Top plate of a pipette's works. Height 0 is its seat; x right, y back from the spindle; mm.

- Seat: posts at x ±7.2, pilots 2.0; screws 2.2 × 9.5, heads 4.2.
- Spindle 6; its 9.6 collar presses up with 9 N. A ring turns on the top face.
- Axle 2 at y −10.5; gear on it from 13.4, pushed forward by its mesh.
- Dowel 1 at (5.66, −6.39), top 1.9; pinions on it end at −2.45 and need 0.2 play.
- Pusher 2.5 at (−6.6, −5.9); its 4.4 collar stops at 0.
- Lock fingers, x ±1.2 to ±2.8: underside 3.4, lifting 2.5; 9 N sideways near y −5.
- Ejector key lands with 20 N at 8.4 (6.4, −12.7) and 3.4 (−6.4, −11).
- Front panel's lugs: x ±6.4, y −13, tops just below 0.
- Handle grooves: 22.3 across floors, 4.3 wide, y −3.5.
- 121 °C steam; 50,000 yearly.

One plate has to hold four shafts in line and serve as a stop from both sides. PPS-GF40 is stiff and stable in steam, and an open-and-shut mould forms everything along the spindle's direction.

The plate is 3.4 mm thick, so its top is the fingers' and the key's lower landing. Screw heads sink 1.9 mm and keep 1.5 mm under them.

The spindle runs in a 6.1 hole. A 2.8 mm spacer reaches down to −2.25, which gives the pinions their 0.2 mm. A grooved stay in front of the axle rises to 12.9, just under the gear, and backs it against the mesh.

Three cheeks, 3.55 mm high, stand 0.15 mm beside the fingers. Lifted 2.5 mm, the fingers are still 1 mm between them.

A post, 2.3 mm across at its top, meets the key at 8.4. Two toes reach over the panel's lugs, and ears fit the handle's grooves.

The model, in build123d:

```python
"""Bridge. Heights here count from the foot of the pipette's handle: the seat, the brief's height 0, lies at BRIDGE_H = 70.1."""

from math import radians, tan
from build123d import *

DRAFT = 0.6
SLOPE = tan(radians(DRAFT))
PLAY = 0.2  # across a running fit
SEAM = 0.1
STEPS = 50  # of 0.02 microlitres in a turn; lock, clutch and counter drive have a tooth for each
EJECT = 6
UNLOCK = 2.5
FLOOR_H = 9
GROOVE_X = 10.5
GROOVE_Y = -3.5
GROOVE_W = 3
SCREW_D = 2.2
SCREW_HEAD = 4.2
HEAD_SINK = 1.9
PAWL_T = 2.3
PAWL_W = 5.6
PAWL_SLOT = 2.4
GUIDE_Y = (-8.8, -6.6)
GUIDE_T = 1.2
SKIRT_H = 84.5
BRIDGE_H = 70.1
BRIDGE_T = 3.4
POSTS, PLATE_FRONT, PLATE_BACK, TOE_X, TOE_Y, TOE_W = [(7.2, 0), (-7.2, 0)], -13, 10.1, 6.4, -12.7, 2.6
BRIDGE_TOP = BRIDGE_H + BRIDGE_T
SPINDLE_D = 6
MODULE = 0.5
GEAR_TEETH = 20
PINION_TEETH = 8
DRIVE_MODULE = 0.35
DIGITS = 10  # places on a ring; the fine ring has 0, 2, 4, 6, 8 twice round, and so turns five times to the wheel's once
COUNTER_Y = -DRIVE_MODULE * (STEPS + DIGITS) / 2
RING_PITCH = 5
DRUM_L = 2.6
TOOTH_GAP = 0.15
RINGS_H = BRIDGE_H - 4 * RING_PITCH - PLAY
DIGIT_TURN = 360 / DIGITS
SPACER_D = 2.8
PINION_AT = Vector(0, COUNTER_Y) + Vector(MODULE * (GEAR_TEETH + PINION_TEETH) / 2, 0).rotate(Axis.Z, DIGIT_TURN)
PINION_H = RINGS_H + DRUM_L + TOOTH_GAP  # underside of the lowest pinion
AXLE_BORE = 2.1
PIN_BORE = 1.06
PIN_L = 24
PIN_H = 48
GEAR_H = 83.5
PUSHER_AT = (-6.6, -5.9)
PUSHER_D = 2.5
CUT = Mode.SUBTRACT


def post(d, start, end, *places, taper=DRAFT, mode=Mode.ADD):
    """Round bosses or holes, d across at the start and narrowing toward the end."""
    with BuildSketch(Plane.XY.offset(start)) as ends:
        with Locations(*places or [(0, 0)]):
            Circle(d / 2)
    extrude(ends.sketch, end - start, taper=taper, mode=mode)


def mirrored(points):
    return points + [(-x, y) for x, y in reversed(points)]


def widened(size, h):
    """A half size of the handle's inside at height h."""
    return size + SLOPE * (h - FLOOR_H)


def plate_outline(h):
    """Frame plate and bridge: one outline round posts, pusher and axles, and two ears for the handle's grooves."""
    with BuildSketch(Plane.XY.offset(h)) as outline:
        with BuildLine():
            Polyline(*mirrored([(3, PLATE_FRONT), (9, -8), (9.8, -2), (9.8, 2.2), (4.2, PLATE_BACK)]), close=True)
        make_face()
        fillet(outline.vertices(), 2)
        with Locations((0, GROOVE_Y)):
            Rectangle(2 * widened(GROOVE_X, h) - PLAY, 2 * widened(GROOVE_W / 2, h) - PLAY)
    return outline.sketch


def lead_in(d, h, place=(0, 0)):
    """A chamfer at the lower mouth of a hole."""
    post(d + 0.8, h, h + 0.5, place, taper=40, mode=CUT)


landing, spacer, cheek, finger = SKIRT_H - EJECT, PINION_H + 3 * RING_PITCH + PLAY, PAWL_SLOT / 2 - 0.15, PAWL_W / 2 + 0.15
with BuildPart() as bridge:
    extrude(plate_outline(BRIDGE_H), BRIDGE_T)
    with BuildSketch(Plane.XY.offset(BRIDGE_H)):  # two toes reach over the front panel's lugs
        SlotCenterPoint((TOE_X, COUNTER_Y), (TOE_X, TOE_Y), TOE_W)
        mirror(about=Plane.YZ)
    extrude(amount=BRIDGE_T)
    post(TOE_W - PLAY, BRIDGE_TOP, landing, (TOE_X, TOE_Y))  # the key's skirt lands on this, and its rib on the other toe
    with BuildSketch(Plane.XY.offset(BRIDGE_TOP)):  # three cheeks back the lock's fingers
        for x, width in ((-finger - GUIDE_T, GUIDE_T), (-cheek, 2 * cheek), (finger, GUIDE_T)):
            with Locations((x, GUIDE_Y[0])):
                Rectangle(width, GUIDE_Y[1] - GUIDE_Y[0], align=Align.MIN)
    extrude(amount=PAWL_T + UNLOCK / 2, taper=DRAFT)
    with BuildSketch(Plane.XY.offset(BRIDGE_TOP)):  # a stay backs the axle up to its gear
        with Locations((0, PLATE_FRONT)):
            Rectangle(2 * cheek, COUNTER_Y - PLATE_FRONT - 0.7, align=(Align.CENTER, Align.MIN))
    extrude(amount=GEAR_H - 0.5 - BRIDGE_TOP, taper=DRAFT)
    post(SPACER_D, BRIDGE_H, spacer, PINION_AT)  # keeps the pinions down
    with BuildSketch(Plane.XY.offset(BRIDGE_TOP - HEAD_SINK)):
        SlotCenterPoint((POSTS[0][0] + 2, 0), POSTS[0], SCREW_HEAD + PLAY)
        mirror(about=Plane.YZ)
    extrude(amount=HEAD_SINK, mode=CUT)
    post(SCREW_D + PLAY, BRIDGE_H, BRIDGE_TOP, *POSTS, taper=0, mode=CUT)
    post(SPINDLE_D + SEAM, BRIDGE_H, BRIDGE_TOP, taper=0, mode=CUT)
    for d, low, high, place in ((AXLE_BORE, BRIDGE_H, GEAR_H, (0, COUNTER_Y)), (PIN_BORE, spacer, PIN_H + PIN_L + PLAY, PINION_AT), (PUSHER_D + PLAY, BRIDGE_H, BRIDGE_TOP, PUSHER_AT)):
        post(d, low, high, place, taper=0, mode=CUT)
        lead_in(d, low, place)

result = bridge.part
```
